The open end of a panic bar's rail has to be closed, so that nobody meets a sawn edge and the strip inside can't slide out. Indoors, at hip height, wiped daily; 30,000 a year.

Heights are from the door's face, widths from the bar's middle.

- The rail's outline is 47 mm wide, from 4 to 39 mm high, with round lips on top.
- The end bracket's neck, 32 mm wide and 15 mm high, comes out through this plane and stands 5 mm beyond the rail's end.
- Inside the rail's end the bracket offers two M3 threads at ±7.5 mm, 21.5 mm high.
- It comes off again for service with a screwdriver.
- It may not stand out past the rail's sides.

Nothing here carries load, so a flat blank is enough: 1.5 mm 304 stainless, pierced and blanked in a two-station die, tumbled to take the edge off and brushed like the rail.

The plate follows the rail at its full 47 mm from 39 mm down to 4 mm, with 2 mm radii at the lower corners like the rail's bends. That covers the lips, the end of the strip's face, and the sawn ends of the rail's walls and of the strip's legs. A lower half stepped in by 2 mm a side would leave the walls' ends bare from 4 to 20 mm up, and most of the legs' ends beside them; deburred or not, they would be sawn edges within reach. The plate ends flush with the walls, so the fitter still takes the burr off their outer corners after sawing. The lower half straddles the bracket's neck with 0.4 mm at the sides and 0.6 mm above, and the two legs that are left are 7.1 mm wide, easy to blank in this thickness.

Two 3.6 mm holes take M3 screws, with 4 mm of metal between hole and neck opening. The neck stands 3.5 mm proud of the plate and stays in sight; hiding it would take a formed cap and a costlier die.

The model, in FreeCAD:

```python
"""End cap."""

import FreeCAD as App
import Part
from FreeCAD import Vector

SIDES = (-1, 1)
RAIL_W = 47
RAIL_Z = 4
RAIL_TOP = 39
CAP_T = 1.5
END_W = 32
JAW_Z = (9, 15)
CAP_SCREWS = [(s * 7.5, 21.5) for s in SIDES]
M3_CLEAR = 3.6


def both_sides(*half):
    """Corners of an outline that is symmetric about the y axis."""
    return [*half, *[(-c[0], *c[1:]) for c in reversed(half)]]


def end_cap_outline():
    """It covers the rail's sawn end at full width; the lower half straddles the end bracket's neck."""
    neck, arch = END_W / 2 + 0.4, JAW_Z[1] + 0.6
    return both_sides(
        (RAIL_W / 2, RAIL_TOP, 2),
        (RAIL_W / 2, RAIL_Z, 2),  # like the rail's bends
        (neck, RAIL_Z, 1),
        (neck, arch, 0.8),
    )


corners = end_cap_outline()

points = [Vector(0, y, z) for y, z, r in corners]
cap = Part.Face(Part.makePolygon(points + points[:1])).extrude(Vector(CAP_T, 0, 0))
for y, z, r in corners:
    middle = Vector(CAP_T / 2, y, z)
    edge = min(cap.Edges, key=lambda e: e.CenterOfMass.distanceToPoint(middle))
    cap = cap.makeFillet(r, [edge])
for y, z in CAP_SCREWS:
    cap = cap.cut(Part.makeCylinder(M3_CLEAR / 2, CAP_T, Vector(0, y, z), Vector(1, 0, 0)))

result = cap
Part.show(result)
```
